A can motor, 6 mm across and 12 mm long, lies half sunk in a cradle in a toy's body. This part holds it down.

Take the motor's axis at its front face as datum: x to the rear, y up, z out of the cradle, whose face is at z 0. Two pegs of 1.9 mm stand up from that face, at x 3, y 5.2 and at x 6.2, y -5.2. The first is 6.2 mm tall, the second 3.1 mm. When the body is closed, a post of 3.9 mm comes down over the taller peg and stops at z 3.0.

The motor must neither turn at 0.061 mN m nor rattle. A child fits the part by hand, with no tools. Moulds open in a straight line. Make 100,000 a year.

I make one saddle over the can with an eye on each side for the pegs, moulded in ABS. All its hollows open along z, so the mould needs no side core.

The saddle runs from x 1 to x 10 with a wall of 1.2 mm. It must press on the can, not on the cradle, so its underside and both eyes stop 0.2 mm above the cradle's face. The saddle's curve also lies 0.03 mm low, which squeezes the can a little and keeps it from turning.

The eyes are 3.9 mm across and reach z 2.8. Each has three crush ribs that are 0.1 mm tight on the peg, so a thumb pushes it home. The post from the other body half then stands 0.2 mm above the upper eye: it does not load the clamp, but the clamp cannot climb off.

The model, in build123d:

```python
"""Motor clamp."""

import math
from build123d import *

WALL = 1.3
DRAFT = 1.0
LEAD_IN, END_FLOAT = 0.3, 0.2
PEG_D, PEG_LENGTH, SOCKET_D = 1.9, 3.2, 3.9
PLAY, CRUSH, CRUSH_ANGLE, CRUSH_RAMP = 0.1, 0.05, 60, 0.7
MOTOR_D = 6
MOTOR_L = 12
MOTOR_TILT = -16
CLAMP_EYES, CLAMP_SPAN, CLAMP_EYE_HEIGHT, CLAMP_SQUEEZE = [(3, 5.2), (6.2, -5.2)], (1, 10), 2.8, 0.03
LOW = (Align.CENTER, Align.CENTER, Align.MIN)


def slope(angle):
    return math.tan(math.radians(angle))


def turned(*profile):
    """A solid about Z from (radius, z) points that run from one end to the other."""
    with BuildPart() as part:
        with BuildSketch(Plane.XZ):
            Polygon((0, profile[0][1]), *profile, (0, profile[-1][1]), align=None)
        revolve(axis=Axis.Z)
    return part.part


def post(d, tip, root):
    """A round boss, d across at its tip, with draft."""
    return turned((d / 2, tip), (d / 2 + abs(root - tip) * slope(DRAFT), root))


def ribbed(hole, crests, mouth, floor):
    """A hole with V-shaped crush ribs along it, each with a ramp at the mouth. A crest is a place whose X points into the wall."""
    foot = 0.6
    with BuildPart() as rib:
        with BuildSketch(Plane.XY.offset(mouth)):
            Polygon((0, 0), *((foot, side * foot * slope(CRUSH_ANGLE / 2)) for side in (-1, 1)), align=None)
        extrude(amount=floor - mouth)
        way = math.copysign(1, floor - mouth)
        split(bisect_by=Plane((0, 0, mouth + way * CRUSH_RAMP), z_dir=(1, 0, way * slope(30))))
    with BuildPart() as part:
        add(hole)
        add([crest * rib.part for crest in crests], mode=Mode.SUBTRACT)
    return part.part


def three_crests(across, first):
    return [Rot(0, 0, first + 120 * k) * Pos(across / 2 - CRUSH, 0) for k in range(3)]


def socket(mouth, floor, d=PEG_D, first=90):
    """A round seat with draft, whose three straight ribs grip a peg of that size."""
    radius, throat = d / 2 + PLAY, mouth + math.copysign(LEAD_IN, floor - mouth)
    hole = turned((radius + LEAD_IN * slope(30), mouth), (radius, throat), (radius - abs(floor - throat) * slope(DRAFT), floor))
    return ribbed(hole, three_crests(d, first), mouth, floor)


with BuildPart() as part:
    with Locations(Rot(0, 90, 0)):
        add(turned(*((MOTOR_D / 2 + WALL - 0.1, x) for x in CLAMP_SPAN)))
    split(bisect_by=Plane.XY.offset(END_FLOAT))
    with Locations(*CLAMP_EYES):  # the eyes stay clear of the cradle's face, so that the saddle always reaches the can
        add(post(SOCKET_D, CLAMP_EYE_HEIGHT, END_FLOAT))
        add(socket(END_FLOAT, END_FLOAT + PEG_LENGTH, first=30 - MOTOR_TILT), mode=Mode.SUBTRACT)
    with Locations(CLAMP_EYES[0]):  # room for the left half's post
        add(turned((SOCKET_D / 2 + 0.1, CLAMP_EYE_HEIGHT), (SOCKET_D / 2 + 0.2, MOTOR_D)), mode=Mode.SUBTRACT)
    with Locations(Pos(0, 0, -CLAMP_SQUEEZE) * Rot(0, 90, 0)):  # the saddle lies a little low, and squeezes the can
        Cylinder(MOTOR_D / 2, MOTOR_L, align=LOW, mode=Mode.SUBTRACT)

result = part.part
```
